This joins a drone's arm to its body, and crews take it apart for every trip. Count from the seam; "in" is toward the body, and the lock screw is on top.

In: a socket with a 45 H8 bore takes it for 70. An M5 lock screw enters 26 in. A level 4 mm pin, 4 in, is glued through the piece, which also keeps rain out of its holes; it rests in the socket's slots and takes twist. A 1.5 O-ring seals 14 in. An electrical plug, 41.2 across, sits in the end and must float 0.6 each way. Two M4 set screws, one at each side, 26 in, hold it, and its foam ring, 35 inside, bears on a shoulder 31 in.

Out: a carbon tube, 45 by 43, starts 3 out. It has 4.05 holes on top, 12 and 60 out, for M4 screws. Wires pass through.

The rotor lifts with 74 N, 487 out. Rain and grit. 240 a year.

Lift bends the joint with 74 N × 487 mm = 36 N m. A hollow round piece carries that and lets plug and wires through, so I turn it from thick 6061-T6 tube, in two chuckings.

The inner end is 44.92, a free sliding fit in the socket. A collar of 49.6, 3 thick, sits at the seam between socket and tube. Beyond it a 42.8 tenon runs 61 into the carbon tube, with 0.1 all round for glue.

Inside, a 42.4 bore gives the plug its float. Threads need more wall than that leaves, but the rest can be light. So the bore is 35 at the shoulder and at the two outer screws, and is relieved to 40.4 between. The thinnest place is under the O-ring groove, 1.1 mm; even with the full 36 N m there, its 1,450 mm³ see 25 MPa.

The pin lies level, so its holes are on the neutral axis, where lift stresses the metal least. All cross holes are made in one jig, which keeps the rotor upright.

The lock screw alone keeps the arm from sliding out, and an M5 thread cut straight into 6061, only 5 long, would wear when crews undo it for every trip in grit. So this hole takes a stainless wire thread insert, M5 by 5 long; its tapped hole of 6.04 leaves 2 of the thick wall on either side. The insert is set 0.3 below the outside, so that it can't scrape the socket's bore.

The model, in build123d:

```python
"""Arm spigot. Along Z from its inner tip, with the seam at z = 70; X is up. The constants' places along the arm count from the aircraft's centre, with the seam at 313. Its tenon is bonded into the carbon tube (the spar), and the tube's M4 screws (the shell screws) go through both. Two set screws beside the lock screw hold the arm plug."""

from build123d import *

SEAM_R = 313
LOCK_R, SHELL_SCREWS = 287, (325, 373)
LOCK_TAP = 6.04  # outside diameter of the thread that takes the lock screw's wire insert, M5 x 5
SOCKET_FIT = 45
SPIGOT_IN, SPIGOT_PLAY, SPIGOT_END_R = 70, 0.08, 377  # 45 H8/e8
SPIGOT_MOUTH, SPIGOT_RIB, RIB_BORE, COLLAR_D, COLLAR_T = 42.4, (282, 292), 35, 49.6, 3
SPIGOT_R = SEAM_R - SPIGOT_IN
O_RING_R = 299
O_RING_ROOT = 42.6
O_RING_W = 2
PIN_D = 4
DRIVE_PIN_R = 309
SPAR_BORE = 43
TENON_D = SPAR_BORE - 0.2
TENON_BORE = 40.4


def half_section(points):
    with BuildSketch(Plane.XZ) as section:
        Polygon(*points, align=None)
    return section.sketch


SPIGOT_L = SPIGOT_END_R - SPIGOT_R
SPIGOT_D = SOCKET_FIT - SPIGOT_PLAY
SPIGOT_RECESSES = [(a - SPIGOT_R, b - SPIGOT_R) for a, b in ((SPIGOT_RIB[1], SHELL_SCREWS[0] - 4), (SHELL_SCREWS[0] + 4, SHELL_SCREWS[1] - 4))]  # the ribs between them carry the threads
SPIGOT_RIB_Z, COLLAR_END = SPIGOT_RIB[0] - SPIGOT_R, SPIGOT_IN + COLLAR_T
SPIGOT_TAPS = [(LOCK_R - SPIGOT_R, SPIGOT_D / 2, LOCK_TAP), *[(r - SPIGOT_R, TENON_D / 2, 4) for r in SHELL_SCREWS]]  # distance, radius, thread
O_RING_Z = (O_RING_R - SPIGOT_R - O_RING_W / 2, O_RING_R - SPIGOT_R + O_RING_W / 2)
SPIGOT_TIP = [(SPIGOT_D / 2 - 0.6, 0), (SPIGOT_D / 2, 1.5), (SPIGOT_D / 2, SPIGOT_IN), (COLLAR_D / 2, SPIGOT_IN)]
SPIGOT_TENON = [(TENON_D / 2 - 0.5, SPIGOT_L), (TENON_D / 2, SPIGOT_L - 1), (TENON_D / 2, COLLAR_END), (COLLAR_D / 2, COLLAR_END), (COLLAR_D / 2, SPIGOT_IN)]
SPIGOT_PLUG_BORE = [(SPIGOT_MOUTH / 2 + 0.2, 0), (SPIGOT_MOUTH / 2, 0.5), (SPIGOT_MOUTH / 2, SPIGOT_RIB_Z), (RIB_BORE / 2, SPIGOT_RIB_Z)]

with BuildPart() as spigot:
    revolve(half_section([*SPIGOT_TIP, *SPIGOT_TENON[-2::-1], (RIB_BORE / 2, SPIGOT_L), *SPIGOT_PLUG_BORE[::-1]]), Axis.Z)
    for inner, outer, (z0, z1) in ((O_RING_ROOT / 2, COLLAR_D, O_RING_Z), *[(0, TENON_BORE / 2, span) for span in SPIGOT_RECESSES]):
        revolve(half_section([(inner, z0), (outer, z0), (outer, z1), (inner, z1)]), Axis.Z, mode=Mode.SUBTRACT)
    for z, r, d in SPIGOT_TAPS:
        with Locations(Plane((r, 0, z), z_dir=(1, 0, 0))):
            Hole(d / 2, 10)
    with Locations(Plane.XZ * Pos(0, DRIVE_PIN_R - SPIGOT_R)):
        Hole((PIN_D + 0.05) / 2, COLLAR_D)
    with Locations(Plane.XZ * Pos(0, LOCK_R - SPIGOT_R)):
        Hole(2, COLLAR_D)

result = spigot.part
```
